- Insulates a 40 × 10 copper busbar that links two switch panels and runs on into an open metering bay. 630 A, 12 kV, 42 kV for a minute, 75 kV impulse; earthed outside as far as the bay's wall.
- Datum: the first cone's axis and the bar's underside. The bar runs from −20 to 982.
- Cones from below at 0 and 420: EN 50181 type C, 56 tapering to 46 over 90, foot at −91.
- Insulating plugs from above at the same places: 48 widening to 56 over 64, starting on the bar, with a bead 1.5 high.
- Bay wall: an insulating plate from 764 to 768 with a 97 mm hole.
- In the bay the bar is bare for its joint; a copper tap hangs down from 885 on.
- 600 a year.

Silicone can be injected straight round the bar, which leaves no air beside the copper, and it stays soft enough to seal on cones and plugs. So the jacket is moulded over its busbar and then screened.

Along the bar it is a 64 mm round. The bar's corners reach 20.1 from the middle, so the thinnest wall is 11.9. At each cone a body of 80 to 88 mm takes the cone below and the plug above. Both seats are moulded 1.5 mm under size: the stretched rubber presses out the air, and a groove holds the plug's bead.

A 96 mm collar, 30 long, fills the hole in the bay's wall with 0.5 to spare all round. Beyond it the bar comes out into open air, so three 90 mm sheds lengthen the surface from the collar to bare copper from about 104 to 164 mm. The jacket ends at 877, which leaves 8 before the tap.

The model, in build123d:

```python
"""Long bus jacket."""

from math import radians, sin, tan
from build123d import *

WIDTH = 420
MID = WIDTH / 2
POLES_X = (MID - 132, MID, MID + 132)
CONE_FOOT = 56
CONE_TIP = 46
CONE_LONG = 90
BAR_WIDE = 40
BAR_THICK = 10
BUS_CONE_Z = 1325
BUS_Z = BUS_CONE_Z + CONE_LONG + 1
PLUG_TIP = 48
PLUG_TOP = 56
PLUG_LONG = 64
JACKET_GRIP = 1.5
BAR_EDGE = 3


def rect(u0, u1, v0, v1, radius=0):
    return window((abs(u1 - u0), abs(v1 - v0)), ((u0 + u1) / 2, (v0 + v1) / 2), radius=radius)


def window(size, *centres, radius=0):
    with BuildSketch() as sketch:
        with Locations(*(centres or [(0, 0)])):
            RectangleRounded(*size, radius) if radius else Rectangle(*size)
    return sketch.sketch


def rounds(d, *centres):
    with BuildSketch() as sketch:
        with Locations(*(centres or [(0, 0)])):
            Circle(d / 2)
    return sketch.sketch


def outline(*corners):
    """A polygon; a corner (u, v, radius) is rounded."""
    points, path = [Vector(*c[:2]) for c in corners], []
    for k, corner in enumerate(corners):
        here = points[k]
        if len(corner) == 2:
            path.append((here, None, here))
            continue
        a, b = (points[k - 1] - here).normalized(), (points[(k + 1) % len(points)] - here).normalized()
        half = radians(a.get_angle(b)) / 2
        run = corner[2] / tan(half)
        path.append((here + a * run, here + (a + b).normalized() * (corner[2] / sin(half) - corner[2]), here + b * run))
    with BuildSketch() as sketch:
        with BuildLine():
            for k, (start, middle, end) in enumerate(path):
                if (start - path[k - 1][2]).length > 1e-6:
                    Line(path[k - 1][2], start)
                if middle is not None:
                    ThreePointArc(start, middle, end)
        make_face()
    return sketch.sketch


def pad(sketch, axis, start, end, mode=Mode.ADD):
    """Extrudes a sketch along an axis. Its u and v are y, z along x; x, z along y; x, y along z."""
    low = min(start, end)
    plane = {"x": Plane.YZ.offset(low), "y": Plane.XZ.offset(-low), "z": Plane.XY.offset(low)}[axis]
    extrude(plane * sketch, abs(end - start), dir=[float(axis == a) for a in "xyz"], mode=mode)


def cut(sketch, axis, start, end):
    pad(sketch, axis, start, end, Mode.SUBTRACT)


def turn(*profile, at=Location(), mode=Mode.ADD):
    """Revolves a profile of (radius, height) about the z axis of a place."""
    revolve(at * (Plane.XZ * outline(*profile)), Axis.Z.located(at), mode=mode)


def right(x, y, z, angle=0):
    return Pos(x, y, z) * Plane.YZ.location * Rot(0, 0, angle)


def cone(at, mode=Mode.ADD, under=0):  # EN 50181 type C
    turn((0, 0), ((CONE_FOOT - under) / 2, 0), ((CONE_TIP - under) / 2, CONE_LONG), (0, CONE_LONG), at=at, mode=mode)


def plug_flank(under=0):
    """The taper of a bus plug, with the bead that seals it in its jacket."""
    return [((PLUG_TIP + (PLUG_TOP - PLUG_TIP) * z / PLUG_LONG - under) / 2 + bead, z) for z, bead in ((0, 0), (46, 0), (52, 1.5), (54, 0), (PLUG_LONG, 0))]


phase = 0

wall, foot, top, axis = 2 * WIDTH - POLES_X[phase], BUS_CONE_Z - BUS_Z, BAR_THICK + PLUG_LONG, right(0, 0, BAR_THICK / 2)
sheds = [corner for x in (wall + 42, wall + 68, wall + 94) for corner in ((32, x - 5), (45, x - 1.5), (45, x + 1.5), (32, x + 5))]
with BuildPart() as jacket:
    turn((0, 0), (32, 0), (32, wall - 10), (48, wall - 10), (48, wall + 20), (32, wall + 20), *sheds, (32, wall + 115, 6), (0, wall + 115), at=axis)
    for x in (0, WIDTH):
        turn((0, foot), (40, foot), (44, foot + 50), (44, top, 6), (0, top), at=Pos(x, 0, 0) * Rot(0, 0, 90))
    for x in (0, WIDTH):
        cone(Pos(x, 0, foot), Mode.SUBTRACT, JACKET_GRIP)
        cut(rounds(CONE_TIP - JACKET_GRIP, (x, 0)), "z", -1, BAR_EDGE)
        turn((0, 0), *plug_flank(JACKET_GRIP), (0, PLUG_LONG), at=Pos(x, 0, BAR_THICK), mode=Mode.SUBTRACT)
    cut(rect(-BAR_WIDE / 2, BAR_WIDE / 2, 0, BAR_THICK, BAR_EDGE), "x", -20, wall + 115)

result = jacket.part
```
